We need a pivot pin for a small scissor tool, an eyelash curler. It joins four steel flats, each 1.0 mm thick and 4.9 mm wide.

Positions along the pin, from the middle plane: outer cheeks from 1.8 to 2.8 mm on each side, and lever flats from 0.65 to 1.65 mm on each side. The space between the lever flats is empty. These two flats are the ends of one bent wire. Holes will be pierced to suit your pin, up to 3 mm.

The lever must turn freely through 49.5° for 5,000 squeezes, yet its flats must not drift into the empty middle, or the finger loop flops sideways. The pin carries about 70 N across its axis.

All four flats are already chrome plated when the pin goes in, from the left. Its right end is in view and should look neat. Bathroom air and alcohol wipes apply. One per tool makes 500,000 a year.

Strength is easy here: even if the thinnest section, 1.6 mm across, took all 70 N, the shear would be 70 / 2.0 = 35 MPa. Guiding the lever sets the shape.

A 2.8 mm body runs from the head through the left cheek and left flat and across the gap, ending in a step at the right flat's inner face. The journal beyond is 1.9 mm in diameter and 1.15 mm long, so the 1.0 mm flat keeps 0.15 mm of play. This flat alone is held both ways: the left one can slide inward along the body, and only the spring of the lever's wire keeps it out of the middle.

The journal's end is a shoulder against the right cheek. Without it, spinning the tail would clamp the lever. The tail, headed at 1.5 mm, passes through a 1.6 mm hole in that cheek, swells to fill it and is spun to a 2.6 mm dome, 0.6 mm high, on the visible side. The head is 3.6 mm across.

Every step falls toward the tail, so the blank can be cold headed from 2.8 mm wire. The material is 304 stainless, left bare, because plating on the tail would crack when it is spun.

The part in CadQuery (millimetres):

```python
"""Rivet, drawn as set. Along z, with its head on z = 0 and the middle plane between the cheeks at z = -2.8."""

import math

import cadquery as cq

WIRE = 2.5
FLAT_T = 0.4 * WIRE
LEVER_GAP = 1.3  # room between the lever's flats for the swaging die
SIDE_PLAY = 0.15
LEVER_OUT = LEVER_GAP / 2 + FLAT_T
CHEEK_IN = LEVER_OUT + SIDE_PLAY
CHEEK_OUT = CHEEK_IN + FLAT_T
DOME_D, DOME_H = 2.6, 0.6
HEAD_D, HEAD_H, HEAD_R = 3.6, 0.6, 0.3
BODY_D = 2.8
RIVET_D = 1.9
TAIL_D = 1.6


def rivet_shank(tail_d=TAIL_D):
    """Radius and height of each corner, from under the head to the tail's root."""
    guide, shoulder = -CHEEK_OUT - LEVER_GAP / 2, -CHEEK_OUT - CHEEK_IN
    return [(BODY_D / 2, 0), (BODY_D / 2, guide), (RIVET_D / 2, guide), (RIVET_D / 2, shoulder), (tail_d / 2, shoulder)]


back = -2 * CHEEK_OUT
tip = back - DOME_H
dome_rise = DOME_H * 2 / 3
dome_r = ((DOME_D / 2) ** 2 + dome_rise**2) / (2 * dome_rise)
half = math.asin(DOME_D / 2 / dome_r) / 2
dome_mid = (dome_r * math.sin(half), tip + dome_r * (1 - math.cos(half)))

result = (
    cq.Workplane("XZ")
    .moveTo(0, tip)
    .lineTo(0, HEAD_H)
    .lineTo(HEAD_D / 2, HEAD_H)
    .lineTo(HEAD_D / 2, 0)
    .polyline(
        rivet_shank() + [(TAIL_D / 2, back), (DOME_D / 2, back), (DOME_D / 2, tip + dome_rise)],
        includeCurrent=True,
    )
    .threePointArc(dome_mid, (0, tip))
    .close()
    .revolve(360, (0, 0, 0), (0, 1, 0))
    .faces(">Z")
    .edges()
    .fillet(HEAD_R)
)
```
